This plate carries a spin coater's motor below the bowl. Datum: spindle axis, x right, y back, top face z 0.

Below: motor, pilot 32, four M4 threads on a 45 circle at 45°; sheet metal lying flat, M4 screws at (-52, 55), (37, 55), (38, -9), (65, -9), (-43, 115), (32, 115); M5 air fitting at (0, -40).

Above: post ends, M5 threads, at (61, ±118), (-79, ±118); floor of the well, a welded steel tub round the bowl, 246 × 103, lying flat, its M4 studs, scattered by 0.7, at (61, ±92), (-79, ±78); drip collar 52 across, pilot 32, M3 screws at (±21, 0); foam ring 103 × 89, 8 thick, which the bowl's neck squeezes by a third, down to z 2.

Pipes of 20, up to 2 off, pass at (0, -87) and (-68, 0).

Loads: 8 kg hung, 35 N sideways. Solvent drips. Keep it light. 150 a year.

Everything must sit true to one axis, so I mill the plate from 6061. At 160 × 256 × 10 it weighs about 1.1 kg before holes; steel would weigh 3.2.

The outline is centred at x -9, midway between the posts, and leaves 10 from each post's axis to the edges.

- One 32 bore right through centres the motor from below and the collar from above.
- The motor's screws are countersunk in the top, because the collar lies on them. The posts' screws are countersunk beneath, so the sheet metal lies flat.
- The foam sits in a groove 3.4 deep. With the neck at z 2 it has 5.4 of its 8, a squeeze of 32%. Under the groove 6.6 of metal remain.
- The pipes pass through holes of 26, which leaves 1 when they are 2 off.
- The studs have 5.5 holes to absorb their scatter.

The sheet metal and the air fitting screw into threads in the plate itself, so they need no nuts on top.

The model, in CadQuery:

```python
"""Motor plate. Here z 0 is its underside, so the brief's top face lies at z 10."""

import cadquery as cq

CLEAR = {3: 3.4, 4: 4.5, 5: 5.5}
SINK = 2.24  # head of an ISO 10642 screw, in diameters

AXIS_X, AXIS_Y = -12, 0  # spindle, in the machine's coordinates, which HANGER_SCREWS use too
PLAY = 0.2  # of a piece in a routed seat
PLATE_T = 10
PLATE_W = 160
PLATE_D = 256
PLATE_AT = (-9, 0, 0)
POST_SCREW = 5
PILOT_D = 32
COLLAR_SCREWS = [(21, 0), (-21, 0)]
STUD_THREAD = 5
PURGE_AT = (0, -40)
WELL_STUDS = [(PLATE_AT[0] + x, side * y) for x, y in ((70, 92), (-70, 78)) for side in (-1, 1)]  # clamp the well's floor to the motor plate, which then sways above 200 Hz
NECK_FOOT_D = 103
NECK_SEAL_BORE = 89
NECK_SEAL_GROOVE = 3.4
PIPE_D = 20
PIPE_WAY = PIPE_D + 6
DRAIN_AT = (0, -87)
EXHAUST_AT = (-68, 0)
HANGER_SCREWS = {"control": [(-64, 55), (25, 55)], "supply": [(26, -9), (53, -9)], "rail": [(-55, 115), (20, 115)]}


result = (
    cq.Workplane("XY", origin=PLATE_AT)
    .box(PLATE_W, PLATE_D, PLATE_T, centered=(True, True, False))
    .edges("|Z")
    .fillet(3)
    .faces(">Z")
    .workplane(origin=(0, 0, 0))
    .hole(PILOT_D)  # centres the motor, H7
    .pushPoints([DRAIN_AT, EXHAUST_AT])
    .hole(PIPE_WAY)
    .pushPoints(COLLAR_SCREWS)
    .hole(3)
    .pushPoints([PURGE_AT])
    .hole(STUD_THREAD)
    .moveTo(0, 0)
    .circle((NECK_FOOT_D + PLAY) / 2)
    .circle((NECK_SEAL_BORE - PLAY) / 2)
    .cutBlind(-NECK_SEAL_GROOVE)
    .pushPoints([(x - AXIS_X, y - AXIS_Y) for pair in HANGER_SCREWS.values() for x, y in pair])
    .hole(4)
    .pushPoints(WELL_STUDS)
    .hole(CLEAR[5])  # wide, for the scatter of the welded well
    # seats for ISO 10642 screws
    .polarArray(22.5, 45, 360, 4)
    .cskHole(CLEAR[4], SINK * 4, 90)
    .faces("<Z")
    .workplane(origin=PLATE_AT)
    .rarray(140, 236, 2, 2)
    .cskHole(CLEAR[POST_SCREW], SINK * POST_SCREW, 90)
)
```
